Two service openings face the floor under our robot's forearm, and we need them closed, 200 times a year.

Count from the elbow's axis, positive towards the wrist.
- At 0: a 112 mm hole, through which the elbow's screws are tightened.
- At 142: a 64 mm hole, for the nut of a cable conduit.
- At -94: a 5 mm hole for a setting pin. It must stay open.
- The forearm's underside is flat steel, 4 mm thick and 170 wide. At 198 it begins to bend upwards.
- There are M4 threads at -73 and 173, each 63 mm either side of the middle.

Packs pass below, so nothing should hang down far. The cover comes off perhaps once a year, by one person working overhead. Dust, no hosing.

One cover over both holes means four screws overhead instead of eight, and one plate to hold.

It is 270 x 150 mm, from -85 to 185. Towards the wrist it overlaps the smaller hole by 11 mm and stops 13 mm before the bend, so it lies flat. At the other end it passes the large hole by 29 mm and still leaves the pin's hole clear by 6.5 mm. Across, it stays 10 mm inside the forearm's edges.

Laser-cut S235, 2 mm thick, needs no folds at this size, and hangs only its own thickness and the low screw heads below the arm. It weighs about 0.6 kg, easy to hold up with one hand.

The holes are 5 mm for M4 screws, and the corners are rounded to 8 mm.

The part in CadQuery (millimetres):

```python
"""Hub cover. The origin is the plate's middle, 50 from the elbow's axis; x points to the wrist, z down, and the face at z = 0 lies against the forearm."""

import cadquery as cq

COVER_T = 2
HUB_COVER = (270, 150)

result = (
    cq.Workplane("XY")
    .box(*HUB_COVER, COVER_T, centered=(True, True, False))
    .edges("|Z")
    .fillet(8)
    .faces(">Z")
    .workplane(origin=(0, 0, COVER_T))
    .rarray(246, 126, 2, 2)
    .hole(5)
)
```
